Two castors hang on the outside of a cart's box, one on each side wall, and try to twist those walls inward. Your part ties the walls together behind them.

Datum: the line through both swivel axes, at floor level in the middle of the box. The walls' inner faces are 198 mm to each side. Each castor housing covers its wall from 10 mm below the floor's top face to 79 mm above it, 29 mm before and behind the line. At a sill a castor swung outward puts up to 130 N m into its wall, both at once.

Two sensor leads must pass, 120 mm to each side and 40 mm up, in rubber grommets for a 28 mm hole in 2 mm sheet. A computer stands 28 mm behind the line, and the lid flange is 97 mm up. 200 a year.

Both walls push the same moment into this part, so it is a beam bent evenly from end to end, and height is what helps. I make it a channel of 2 mm S235, 74 mm high and 395.8 mm long, welded to walls and floor. It backs most of the housing's height and stays under the lid flange.

The web stands on the swivel line. Two 25 mm legs fold rearward; they end 24 mm behind the line, clear of the computer. The lower one lies on the floor and gives a seam to weld.

The section has about 5,000 mm³, so 130 N m gives 26 MPa. The two 28 mm grommet holes sit near mid-height, where they cost almost nothing.

Laser cutting and two bends make it without any tool of its own.

CAD program (build123d, mm):

```python
"""Bulkhead. A channel that backs the two castor housings; its web lies on z = 0, y is up.

The origin is the middle of the web's front face, 37 mm above the box's floor and 1 mm before the swivel line; z points rearward."""

from build123d import *

SIDES = (-1, 1)  # left, right
WELD_GAP = 0.1  # fit-up of welded pieces
WALL_T = 2  # the box's walls
BOX_W = 400
BOX_Z = 268
FLOOR_T, FLOOR_LIFT = 2, 8  # thickness, and how far its underside lies above the walls' lower edge
FLOOR_UNDER = BOX_Z + FLOOR_LIFT
FLOOR_Z = FLOOR_UNDER + FLOOR_T
INNER_W = BOX_W - 2 * (WALL_T + WELD_GAP)
BULKHEAD_T, BULKHEAD_H, BULKHEAD_LEG = 2, 74, 25
GROMMET_HOLE = 28
SENSOR_Y = 120
BOX_SENSOR_Z = 318
BULKHEAD_HOLES = [(s * SENSOR_Y, BOX_SENSOR_Z - FLOOR_Z - BULKHEAD_H / 2) for s in SIDES]


def outline(points, plane=Plane.XY):
    """A face through (x, y) corners; (x, y, r) rounds that corner."""
    with BuildSketch(plane) as face:
        Polygon(*[p[:2] for p in points], align=None)
        for p in points:
            if len(p) == 3:
                fillet(face.vertices().sort_by_distance((p[0], p[1], 0))[0], p[2])
    return face.sketch


def channel(width, leg, t, plane=Plane.XY):
    """A bent U, inner radius t, its back on the x axis and its legs toward +y."""
    w = width / 2
    return outline([(-w, leg), (-w, 0, 2 * t), (w, 0, 2 * t), (w, leg), (w - t, leg), (w - t, t, t), (t - w, t, t), (t - w, leg)], plane)


def round_holes(points, diameter, plane=Plane.XY):
    with BuildSketch(plane) as face:
        with Locations(*points):
            Circle(diameter / 2)
    return face.sketch


with BuildPart() as bulkhead:
    extrude(channel(BULKHEAD_H, BULKHEAD_LEG, BULKHEAD_T, Plane.YZ), INNER_W / 2, both=True)
    extrude(round_holes(BULKHEAD_HOLES, GROMMET_HOLE), BULKHEAD_T, mode=Mode.SUBTRACT)

result = bulkhead.part
```
